This block carries the swinging shaft at either end of a motion platform's leg. Measure from its front face and from the shaft's axis, which lies 30 mm above the mounting plate.

Two 25 × 47 × 15 taper roller bearings sit back to back, the backs of their outer rings at 25 and 55 mm. A 47 × 7 mm shaft seal starts at 1 mm, and a cap with a 47 mm plug, 6 mm long, closes the rear at 88 mm. The plate has four M8 threads, 39 mm either side of the axis at 38 and 72 mm, and two 6 mm dowels, also 39 mm either side, at 55 mm.

The leg pushes on the shaft with up to 4,300 N, as much as 50 mm in front of the face. It leans up to 47° from square to the shaft, so up to 3,100 N of this runs along the shaft. An equal block stands beside it, axes 112 mm apart. At the leg's lower end the pivot is 36 mm in front of the face, and a plate 112 mm across sits on the leg 34 mm from the pivot. It swings over the block's front edge, up to 33° to either side, and always leans at least 7° away from the block. Blocks get swapped in service and must return to place. Indoor use; 600 a year.

The bearings need one true bore, so I take a C45 block, mill it and bore it right through at 46.96 mm, a light press for the outer rings. Nickel keeps rust off.

The rings' backs face each other. Two grooves for standard 47 mm bore circlips, between the bearings, hold them, and no shoulder interrupts the bore. With the tapers' own thrust, one groove may take twice the leg's 3,100 N; on its 192 mm² wall that is 32 MPa, little for C45. The body is 58 mm wide, which leaves 5.5 mm of wall and 4.3 mm at the grooves. Its top is 29 mm above the axis, and the upper edges need their 10 mm radii: with the leg at 33° and 7° together they clear its plate by 2.4 mm, where sharp edges would strike it.

A foot flange, 104 mm wide and 12 mm thick, takes the four screws in 9 mm holes. It leaves 8 mm to the neighbouring block. The screw heads, 13 mm across, stand 3.5 mm clear of the body. The flange starts 22 mm behind the front face, with an 11 mm radius at its root.

One dowel hole is round and fixes the place. The other is a slot, 8 × 6.1 mm, along the line between the dowels, so it only stops the block from turning and small errors in pitch don't matter.

The model, in CadQuery:

```python
"""Pivot block. z runs along the shaft's axis from the front face; y points up from the mounting plate."""

import cadquery as cq

BLOCK_L = 88
BLOCK_W = 58
BLOCK_TOP = 29
BLOCK_EDGE_R = 10
AXIS_H = 30
FLANGE_W, FLANGE_T, FLANGE_FROM, FLANGE_R, FLANGE_ROOT_R = 104, 12, 22, 4, 11
BLOCK_HOLE = 9
BLOCK_SCREW_SIDE = 39
BLOCK_SCREWS = [(side * BLOCK_SCREW_SIDE, z) for side in (-1, 1) for z in (38, 72)]
DOWEL_D = 6
DOWEL_AT = 55
DOWEL_FREE = DOWEL_D + 0.03
DOWEL_SLOT_L, DOWEL_SLOT_W = 8, 6.1  # the second dowel only clocks the block
BLOCK_DOWELS = [(side * BLOCK_SCREW_SIDE, DOWEL_AT) for side in (-1, 1)]
TAPER_OD = 47
TAPER_T = 15
BLOCK_BORE = TAPER_OD - 0.04  # holds the cups by a light press
FRONT_CONE, REAR_CUP = 10, 55  # backs of these rings
BORE_CLIP_D, BORE_CLIP_T, BORE_CLIP_SLOT = 49.5, 1.75, 1.85  # DIN 472
BORE_CLIPS = (FRONT_CONE + TAPER_T, REAR_CUP - BORE_CLIP_T)
BORE_GROOVES = (BORE_CLIPS[0] + BORE_CLIP_T - BORE_CLIP_SLOT, BORE_CLIPS[1])
LEAD_IN = 0.5

seat = cq.Plane(origin=(0, -AXIS_H, 0), xDir=(-1, 0, 0), normal=(0, 1, 0))

foot = (
    cq.Workplane(seat)
    .polyline([
        (-BLOCK_W / 2, 0),
        (BLOCK_W / 2, 0),
        (BLOCK_W / 2, FLANGE_FROM),
        (FLANGE_W / 2, FLANGE_FROM),
        (FLANGE_W / 2, BLOCK_L),
        (-FLANGE_W / 2, BLOCK_L),
        (-FLANGE_W / 2, FLANGE_FROM),
        (-BLOCK_W / 2, FLANGE_FROM),
    ])
    .close()
    .extrude(FLANGE_T)
)
root_corners = cq.selectors.BoxSelector(
    (-BLOCK_W / 2 - 1, -AXIS_H - 1, FLANGE_FROM - 1),
    (BLOCK_W / 2 + 1, -AXIS_H + FLANGE_T + 1, FLANGE_FROM + 1),
    boundingbox=True,
)
foot = foot.edges("|Y").edges(root_corners).fillet(FLANGE_ROOT_R)
foot = foot.edges("|Y").edges("<X or >X").fillet(FLANGE_R)

body = (
    cq.Workplane("XY")
    .center(0, (BLOCK_TOP - AXIS_H) / 2)
    .rect(BLOCK_W, AXIS_H + BLOCK_TOP)
    .extrude(BLOCK_L)
    .edges("|Z and >Y")
    .fillet(BLOCK_EDGE_R)
)

block = (
    foot.union(body)
    .cut(cq.Workplane(seat).pushPoints(BLOCK_SCREWS).circle(BLOCK_HOLE / 2).extrude(FLANGE_T))
    .cut(cq.Workplane(seat).pushPoints(BLOCK_DOWELS[:1]).circle(DOWEL_FREE / 2).extrude(FLANGE_T))
    .faces("<Y")
    .edges(cq.selectors.RadiusNthSelector(0))
    .chamfer(LEAD_IN)
    .cut(cq.Workplane(seat).pushPoints(BLOCK_DOWELS[1:]).slot2D(DOWEL_SLOT_L, DOWEL_SLOT_W).extrude(FLANGE_T))
)

block = (
    block.cut(cq.Workplane("XY").circle(BLOCK_BORE / 2).extrude(BLOCK_L))
    .faces("<Z or >Z")
    .edges(cq.selectors.RadiusNthSelector(-1))
    .chamfer(LEAD_IN)
)
for z in BORE_GROOVES:
    block = block.cut(cq.Workplane("XY", origin=(0, 0, z)).circle(BORE_CLIP_D / 2).extrude(BORE_CLIP_SLOT))

result = block
```
